A 0.7 kg classroom robot needs grip on smooth indoor floors and on 1 in 10 ramps. Design its tyre, which a teacher must be able to replace by hand. Datum: wheel centre, z along the axle; mm.

- Rim: seat of radius 25.1 between z ±11.3; flanges of radius 26.5, with inner faces at ±11.6 and outer faces at ±13.
- The axle runs 32.5 above the floor.
- The chassis stands 16.5 inward from the wheel's centre, and at least 36 ahead of and behind the axle.
- Load: 3.4 N running, 23.4 N when a hand presses on the car.
- Drive: 0.08 N m at most, 200 rpm.
- Yearly need: 10,000.

Natural rubber grips smooth floors and stretches over a flange by hand, so the tyre needs no glue. It is moulded to an outside radius of 32.5 mm, which the axle's height fixes.

The section is a hollow shell, 2.2 mm thick at the crown, that can give a little over bumps. Its two beads are 2 mm wide and moulded at radius 24.55. On the 25.1 mm seat they stretch by 0.55 / 24.55 = 2.2%. The drive pulls at most 0.08 / 0.0325 = 2.5 N at the tread, and 0.08 / 0.0251 = 3.2 N at the seat. A bead's section is about 4 mm², so with a modulus of about 2 MPa its tension is 2 × 0.022 × 4 = 0.18 N, which presses it on the seat with 2π × 0.18 = 1.1 N all round. At a friction of 0.7 the tension of both beads alone holds 0.7 × 2.2 = 1.5 N, which is too little. With the running load of 3.4 N they hold 0.7 × (2.2 + 3.4) = 3.9 N, which is enough as long as the seat is dry and free of grease. That load is half the car's weight, of which the caster takes a share, but a lighter wheel also slips on the floor sooner. At 2 N the floor takes at most 0.7 × 2 = 1.4 N at the tread, or 1.4 × 32.5 / 25.1 = 1.8 N at the seat, where the beads still hold 0.7 × (2.2 + 2) = 2.9 N. The flanges keep the beads from walking sideways.

The crown falls by 1 mm toward the shoulders. The tread is about 0.7 mm deep: four rings, with notches, slanted sipes and zigzags over the shoulders. It repeats every 36 degrees. Slides form the tread, and the soft tyre is stripped off the mould's core despite its inward beads.

The model, in build123d:

```python
"""Tyre."""

import functools
import math
from build123d import *

WHEEL_D = 65
WHEEL_W = 26
SIDES = (1, -1)  # left, right


def both(*places):
    return [(x, side * y) for x, y in places for side in SIDES]


CORNER_R = 0.7
LIP_R = 26.5
SEAT_R = 25.1
SEAT_Z, FLANGE_Z, BEAD_STRETCH = 11.3, 11.6, 0.55
TREAD_SECTORS, TREAD_BLOCKS, TREAD_SIPES, TREAD_NOTCHES = 10, 30, 80, 40
TREAD_RINGS, GROOVE_W, GROOVE_DEPTH, TYRE_WALL = (2.2, 5.5), 0.7, 0.7, 2.2


def corners_at(sketch, places):
    return [v for v in sketch.vertices() if any(math.dist((v.X, v.Y), p) < 0.01 for p in places)]


def tyre_section():
    """A hollow shell whose two beads are stretched over the rim's seat."""
    r, half, bead = WHEEL_D / 2, WHEEL_W / 2, SEAT_R - BEAD_STRETCH
    shoulder, inside = (r - 1, half - 2.4), (r - TYRE_WALL - 0.7, half - 3.6)
    with BuildSketch(Plane.XZ) as section:
        with BuildLine():
            for s in SIDES:
                Polyline(*[(a, s * b) for a, b in ((LIP_R + 1.2, SEAT_Z - 0.8), (LIP_R, SEAT_Z - 2), (bead, SEAT_Z - 2), (bead, SEAT_Z), (LIP_R, FLANGE_Z), (LIP_R + 0.1, half - 0.3))])
                ThreePointArc((LIP_R + 0.1, s * (half - 0.3)), (r - 3, s * (half - 0.1)), (shoulder[0], s * shoulder[1]))
                ThreePointArc((LIP_R + 1.2, s * (SEAT_Z - 0.8)), (LIP_R + 2.3, s * (SEAT_Z - 0.9)), (inside[0], s * inside[1]))
            ThreePointArc(shoulder, (r, 0), (shoulder[0], -shoulder[1]))
            ThreePointArc(inside, (r - TYRE_WALL, 0), (inside[0], -inside[1]))
        make_face()
        fillet(corners_at(section.sketch_local, both((bead, SEAT_Z))), CORNER_R)
    return section.sketch


def tread_groove(path, width, z, lean):
    """A cutter along path (round the tyre, across it), whose floor leans with the crown at z."""
    left, right = [], []
    ways = [(Vector(b) - Vector(a)).normalized() for a, b in zip(path, path[1:])]
    for point, before, after in zip(path, ways[:1] + ways, ways + ways[-1:]):
        out = Vector(-(before + after).Y, (before + after).X) * (width / 2 / (1 + before.dot(after)))
        left.append(Vector(point) + out)
        right.append(Vector(point) - out)
    floor = WHEEL_D / 2 - GROOVE_DEPTH - (z / (WHEEL_W / 2 - 2.4)) ** 2
    plane = Plane((floor, 0, z), (0, 1, 0), (math.cos(math.radians(lean)), 0, math.sin(math.radians(lean))))
    return Solid.extrude(Face(Wire.make_polygon([plane.from_local_coords(p) for p in left + right[::-1]])), plane.z_dir * 2)


@functools.cache
def tyre_sector():
    """One repeat of the tread: four rings, notches in the middle rib, slanted sipes, and triple zigzags over the shoulders."""
    span, cutters = 360 / TREAD_SECTORS, []
    for s in SIDES:
        zigzags = [tread_groove([(1.55 * k + a, s * b) for a, b in ((0.5, -3.4), (1.3, -1.9 + 0.45 * k), (-1.2, -0.8 + 0.45 * k), (-1.2, 5))], 0.55, s * 9, s * 10) for k in (-1, 0, 1)]
        sipe = tread_groove([(-1.1, -s * 1.6), (1.1, s * 1.6)], GROOVE_W, s * sum(TREAD_RINGS) / 2, s * 4)
        notch = tread_groove([(-0.5, -s * 0.95), (0.5, s * 0.95)], GROOVE_W, s * 1.2, 0)
        for shapes, count, phase in ((zigzags, TREAD_BLOCKS, 0.5), ([sipe], TREAD_SIPES, 0.3), ([notch], TREAD_NOTCHES, 0.5 + s / 4)):
            steps = range(count // TREAD_SECTORS) if count != TREAD_SIPES else range(-1, count // TREAD_SECTORS + 1)
            cutters += [shape.rotate(Axis.Z, 360 / count * (k + phase)) for shape in shapes for k in steps]
    with BuildPart() as sector:
        with BuildSketch(Plane.XZ):
            add(Plane.XZ.to_local_coords(tyre_section()))
            with Locations(*[(WHEEL_D / 2 - GROOVE_DEPTH - 0.05 - z * 0.05, s * z) for z in TREAD_RINGS for s in SIDES]):
                Rectangle(2, GROOVE_W + 0.1, align=(Align.MIN, Align.CENTER), mode=Mode.SUBTRACT)
        revolve(revolution_arc=span)
    return sector.part.cut(*cutters)


def all_round(sector):
    """The ring that the repeats of a tread sector make."""
    span = 360 / TREAD_SECTORS
    ends = [Plane.XZ, Plane.XZ.rotated((0, 0, span))]
    skin = [f for f in sector.faces() if not any(all(abs(end.to_local_coords(Vector(v)).Z) < 1e-4 for v in f.vertices()) for end in ends)]
    return Solid(Shell([face.rotate(Axis.Z, k * span) for k in range(TREAD_SECTORS) for face in skin]))


with BuildPart() as tyre:
    add(all_round(tyre_sector()), clean=False)

result = tyre.part
```
